Datum: x forward from the fin's top rear corner, y left, z up from 10 below the shell's lowest point; mm.
- Job: joins a drone's fuselage shell to its removable tail.
- Outside, flush with both: at x 445, 100 wide, z 20.5 to 128.5. The seam passes x 443 at z 117 and leans 13 degrees, aft at the belly.
- Shell ahead: 0.8 wall, permanent; one 2.2 tapping screw a side at x 456, z 109.
- Tail behind: 1.2 wall; 2.9 tapping screws at x 437, y ±22 (top) and x 414, y 0 (belly).
- Rear deck: edge at x 453.4, 1.0 wall; its tongue, 40 wide, reaches 6 under the ring's roof.
- Plywood shelf: underside z 107.1.
- Sensor tray: underside z 84, screws at x 435, y ±33, driven from above.
- A compass sits at x 395.
- Load: 50 N up at x 105.
- 150 a year.

Two thin shells, a deck, a shelf and a tray all meet here, on a leaning, tapering section. Sintered PA12 makes that in one piece without a tool, and it doesn't disturb the compass.

A flush band 10 mm wide and 2.6 thick shows between the shells. Ahead of it a 10 mm spigot, 1.7 thick, is glued into the shell. Behind it a 15 mm spigot slides into the tail with 0.2 clearance. The tail load gives 50 N x 325 mm = 16 N m at the seam. On a closed section this large that is about 1 MPa, even in the 1.2 mm rear spigot.

The screws need more depth than the wall has, so each gets a boss inside. A 2 mm ledge carries the shelf and a cross bar carries the tray. The bar widens with the ring, from 88 mm at its rear edge to 91 mm at its front: its ends are trimmed 1.8 mm inside the outer surface, so that it joins both walls along all 12 mm. A straight bar of 88 mm would meet the walls along only the rear 5 to 6 mm, and ahead of that its ends would stand up to 0.9 mm clear. That is too little for a tray that overhangs aft with the compass on it. Two 7 mm holes in the roof let a driver reach the tray's screws. The deck rests on a 6 mm seat, notched 40.6 wide for its tongue.

The model, in CadQuery:

```python
"""Joint ring."""

from math import radians, tan
import cadquery as cq

SHELL = 0.8
BOOM_WALL = 1.2
WALL = 1.0
PLY = 3
BOND = 0.1  # glue line under a skin
GAP = 0.4  # round a cover
PILOT_29, PILOT_22 = 2.3, 1.7  # for tapping screws of 2.9 and 2.2
HULL = [(102, 7.5, 67, 104, 4.5, 8, 4.5, 0.3), (200, 19, 51, 111, 8, 12, 5, 0.5), (330, 35, 33, 120, 12, 18, 5, 1),
        (445, 50, 20.5, 128.5, 15, 23, 4.5, 1.5), (520, 60, 14, 137, 18, 29, 4, 1.5), (640, 69, 10, 147.5, 22, 38, 4, 1.5),
        (790, 71, 10, 148, 22, 38, 5, 3), (900, 67, 13, 148, 21, 36, 7, 4), (1000, 61, 18, 147, 19, 30, 8, 4),
        (1124, 48, 28, 134, 14, 20, 9, 3), (1160, 42, 43, 129, 14, 20, 11, 2), (1183, 33, 63, 124.5, 16, 20, 15, 1),
        (1196, 22, 77, 120, 19, 19, 19, 0.3)]
SIDE_DRAFT = 3
TAIL_SEAM, SEAM_Z, SEAM_LEAN, RING_W = 443, 117, 13, 10  # the joint ring's rear edge at the deck line
RING_FORE, RING_AFT, RING_WALL = 10, 15, 1.6  # spigots
BOOM_SCREWS = [(437, 22, 1), (437, -22, 1), (414, 0, -1)]  # x, y, top or belly
RING_SCREW = (456, 109)  # x, z: one each side holds the shell's corner to the ring
DECK_X = TAIL_SEAM + RING_W + GAP
DECK_SEAT = 6
DECK_TONGUE = (40, 1.6, 6)  # width, thickness and reach under the ring's roof; no magnet or steel catch so near the compass
RING_LEDGE = (463, 26, 2)  # x, length and thickness of the ring's ledge under the plywood shelf
TAIL_FLOOR = 87
TRAY_SCREWS = [(435, 33), (435, -33)]
DRIVER_HOLE = 7
BAY_TOP = 106
TAIL_SHELF_Z = BAY_TOP + WALL + BOND + PLY / 2  # middle of the plywood shelf


def faired(rows, at):
    """The row at a station, on smooth curves that never overshoot the given ones."""
    k = max(i for i, row in enumerate(rows) if row[0] <= at)
    step = rows[k + 1][0] - rows[k][0]
    t, out = (at - rows[k][0]) / step, []
    for c in range(1, len(rows[0])):
        rates = [(b[c] - a[c]) / (b[0] - a[0]) for a, b in zip(rows, rows[1:])]
        slopes = [rates[0], *(2 * p * q / (p + q) if p * q > 0 else 0 for p, q in zip(rates, rates[1:])), rates[-1]]
        out.append((1 - t) ** 2 * ((1 + 2 * t) * rows[k][c] + t * step * slopes[k]) + t * t * ((3 - 2 * t) * rows[k + 1][c] + (t - 1) * step * slopes[k + 1]))
    return out


def steps(a, b, count):
    return [a + (b - a) * k / (count - 1) for k in range(count)]


def prism(points, reach=200):
    """An outline drawn right through the airframe."""
    return cq.Workplane("XZ").polyline(points).close().extrude(reach, both=True)


def belly_z(x):
    return faired(HULL, x)[1]


def top_z(x):
    return faired(HULL, x)[2]


def side_y(x, z):
    """Half width of the flat side."""
    half, _, top, _, _, shoulder, crown = faired(HULL, x)
    return half - (top - crown - shoulder - z) * tan(radians(SIDE_DRAFT))


def section(x, inset=0):
    """The fuselage at x."""
    _, belly, top, chine_y, chine_z, shoulder, crown = faired(HULL, x)
    low, high = belly + chine_z, top - crown - shoulder
    flat, roof = side_y(x, low) - chine_y, side_y(x, high) - shoulder
    floor_z, roof_z = belly + inset, top - crown - inset

    def corner(a, tip, b):
        a, tip, b = cq.Vector(*a), cq.Vector(*tip), cq.Vector(*b)
        return cq.Edge.makeBezier([a, a + (tip - a) * 0.55, b + (tip - b) * 0.55, b])

    edges = [cq.Edge.makeLine(cq.Vector(x, -flat, floor_z), cq.Vector(x, flat, floor_z))]
    for s in (1, -1):
        y0, y1 = s * (side_y(x, low) - inset), s * (side_y(x, high) - inset)
        edges += [
            corner((x, s * flat, floor_z), (x, y0 - s * chine_z * tan(radians(SIDE_DRAFT)), floor_z), (x, y0, low)),
            cq.Edge.makeLine(cq.Vector(x, y0, low), cq.Vector(x, y1, high)),
            corner((x, y1, high), (x, y1, roof_z), (x, s * roof, roof_z)),
        ]
    edges.append(cq.Edge.makeBezier([cq.Vector(x, roof, roof_z), cq.Vector(x, 0, top + crown - inset), cq.Vector(x, -roof, roof_z)]))
    return cq.Wire.assembleEdges(edges)


def hull(x0, x1, inset=0):
    return cq.Workplane(obj=cq.Solid.makeLoft([section(x, inset) for x in steps(x0, x1, 6)]))


def seam_x(z, ahead=0):
    return TAIL_SEAM + ahead - (SEAM_Z - min(z, SEAM_Z)) * tan(radians(SEAM_LEAN))


def between_seams(behind, ahead):
    return prism([(seam_x(0, behind), 0), (seam_x(0, ahead), 0), (seam_x(SEAM_Z, ahead), SEAM_Z), (seam_x(SEAM_Z, ahead), 170),
                  (seam_x(SEAM_Z, behind), 170), (seam_x(SEAM_Z, behind), SEAM_Z)])


def on_side(x, z, side):
    """A plane on the outside of the left (1) or right (-1) side, z pointing out."""
    return cq.Plane(origin=(x, side * side_y(x, z), z),
                    normal=(side_y(x - 1, z) - side_y(x + 1, z), side * 2, -2 * tan(radians(SIDE_DRAFT))))


def on_top(x, y):
    half, _, top, _, _, shoulder, crown = faired(HULL, x)
    return top - crown * (y / (half - shoulder)) ** 2


def boom_screw_place(x, y, side):
    """A plane on the outside of the top or belly, z pointing out."""
    if side > 0:
        return cq.Plane(origin=(x, y, on_top(x, y)), normal=(top_z(x - 1) - top_z(x + 1), 2 * y / 700, 2))
    return cq.Plane(origin=(x, y, belly_z(x)), normal=(belly_z(x + 1) - belly_z(x - 1), 0, -2))


spigot = SHELL + BOND
ring = (
    hull(405, 475, spigot).intersect(between_seams(RING_W / 2 + 1, RING_W + RING_FORE))
    .union(hull(395, 465, BOOM_WALL + 0.2).intersect(between_seams(-RING_AFT, RING_W / 2)))
    .cut(prism([(seam_x(SEAM_Z, RING_W - 1), SEAM_Z - 3), (480, SEAM_Z - 3), (480, 150), (seam_x(SEAM_Z, RING_W - 1), 150)]))
    .union(hull(400, 470).intersect(between_seams(0, RING_W)))
)

# the deck's seat
seat = prism([(DECK_X - 2, SEAM_Z + 2), (DECK_X + DECK_SEAT, SEAM_Z + 2), (DECK_X + DECK_SEAT, 150), (DECK_X - 2, 150)], reach=42)
ring = ring.union(hull(440, 465, WALL + GAP).intersect(seat))
ring = ring.cut(hull(390, 480, WALL + RING_WALL))

# gap for the deck's tongue
ring = ring.cut(
    cq.Workplane(origin=(DECK_X - GAP, 0, SEAM_Z))
    .box(2 * DECK_SEAT, DECK_TONGUE[0] + 0.6, 30, centered=(False, True, False))
)

ledge = (
    cq.Workplane(origin=(RING_LEDGE[0], 0, TAIL_SHELF_Z - PLY / 2 - BOND - RING_LEDGE[2]))
    .box(RING_LEDGE[1], 120, RING_LEDGE[2], centered=(True, True, False))
)
ring = ring.union(ledge.intersect(hull(435, 485, spigot + 0.05)))

# bar under the sensor tray; its ends follow the taper, inside the ring's walls
bar = (
    cq.Workplane(origin=(TRAY_SCREWS[0][0], 0, TAIL_FLOOR - PLY - 3))
    .box(12, 96, 3, centered=(True, True, False))
)
ring = ring.union(bar.intersect(hull(420, 450, 1.8)))

tray_screws = cq.Workplane(origin=(0, 0, TAIL_FLOOR - PLY)).pushPoints(TRAY_SCREWS)
ring = ring.union(tray_screws.circle(3.5).extrude(-8))
ring = ring.cut(
    cq.Workplane(origin=(0, 0, TAIL_FLOOR - PLY)).pushPoints(TRAY_SCREWS).circle(PILOT_29 / 2).extrude(-8)
)
ring = ring.cut(
    cq.Workplane(origin=(0, 0, SEAM_Z)).pushPoints(TRAY_SCREWS).circle(DRIVER_HOLE / 2).extrude(20)
)

for screw in BOOM_SCREWS:
    place = boom_screw_place(*screw)
    ring = ring.union(cq.Workplane(place).workplane(offset=-2).circle(3.5).extrude(-8))
    ring = ring.cut(cq.Workplane(place).workplane(offset=-2).circle(PILOT_29 / 2).extrude(9, both=True))

for side in (1, -1):
    place = on_side(*RING_SCREW, side)
    ring = ring.union(cq.Workplane(place).workplane(offset=-2).circle(3).extrude(-5))
    ring = ring.cut(cq.Workplane(place).workplane(offset=-2).circle(PILOT_22 / 2).extrude(6, both=True))

result = ring
```
